- Holds the top edge of a canvas on an easel, so that it can't fall forward; slides on the mast and is set by hand.
- Datum: the clamping bolt's axis, at the mast's front face.
- Mast: 16 mm thick, with a slot 6.5 mm wide and 414 mm long with round ends. The part must stay upright in it, stop at its ends, and travel at least 340 mm.
- Bolt: M5 carriage bolt, 60 mm long, from the front through part and slot to a washer and wing nut.
- Canvas: 19 mm deep; its back lies 5 mm in front of the datum.
- Load: 60 N forward from the canvas's top edge.
- Indoors.
- Needed: 20,000 a year.

The gap behind the lip follows from the canvas: 5 mm to its back, 19 mm for its depth and 0.5 mm of play, or 24.5 mm. An 8 mm lip in front makes the block 32.5 mm deep. The lip hangs 12 mm over the canvas. With 60 N at its tip, 720 N·mm over 320 mm³ is only about 2 MPa.

That holds because the grain runs down the lip. With the grain across, the same load would try to split it off. So the block is sawn from pine with its grain upright, 30 mm wide and 46 mm high.

On the back, two lugs 6 mm wide and 6 mm deep run in the slot, one above the bolt and one below. They keep the clamp upright, and their round ends meet the slot's ends. They span 34 mm, which leaves 380 mm of travel. Step and lugs are routed from the back; the 5.5 mm bolt hole and a small bevel at the top are cut from the front.

CAD program (CadQuery, mm):

```python
"""Top clamp. About its bolt, with its back on x = 0."""

import cadquery as cq

LEG_D = 28
RUN = 0.5  # play of what slides
MAST_X = 7
MAST_T = 16
SLOT_W = 6.5
CLAMP_W, CLAMP_ABOVE, CLAMP_BELOW = 30, 16, 18
CANVAS_T = 19
JAW_T, JAW_L = 8, 12
BEVEL_T, BEVEL_H = 3, 9
LUG_H, LUG_GAP = 6, 8  # two lugs run in the mast's slot
M5_HOLE = 5.5
MAST_FRONT = MAST_X + MAST_T
CLAMP_T = LEG_D - MAST_FRONT + CANVAS_T + RUN + JAW_T

clamp = (
    cq.Workplane("XZ")
    .polyline([
        (0, CLAMP_ABOVE),
        (0, -CLAMP_BELOW),
        (CLAMP_T - JAW_T, -CLAMP_BELOW),
        (CLAMP_T - JAW_T, -CLAMP_BELOW - JAW_L),
        (CLAMP_T, -CLAMP_BELOW - JAW_L),
        (CLAMP_T, CLAMP_ABOVE - BEVEL_H),
        (CLAMP_T - BEVEL_T, CLAMP_ABOVE),
    ])
    .close()
    .extrude(CLAMP_W / 2, both=True)
)

lugs = (
    cq.Workplane("YZ")
    .center(0, (CLAMP_ABOVE - CLAMP_BELOW) / 2)
    .slot2D(CLAMP_ABOVE + CLAMP_BELOW, SLOT_W - RUN, 90)
    .extrude(-LUG_H)
    .cut(cq.Workplane("YZ").rect(CLAMP_W, LUG_GAP).extrude(-LUG_H))
)

bolt_hole = cq.Workplane("YZ").circle(M5_HOLE / 2).extrude(CLAMP_T)

result = clamp.union(lugs).cut(bolt_hole)
```
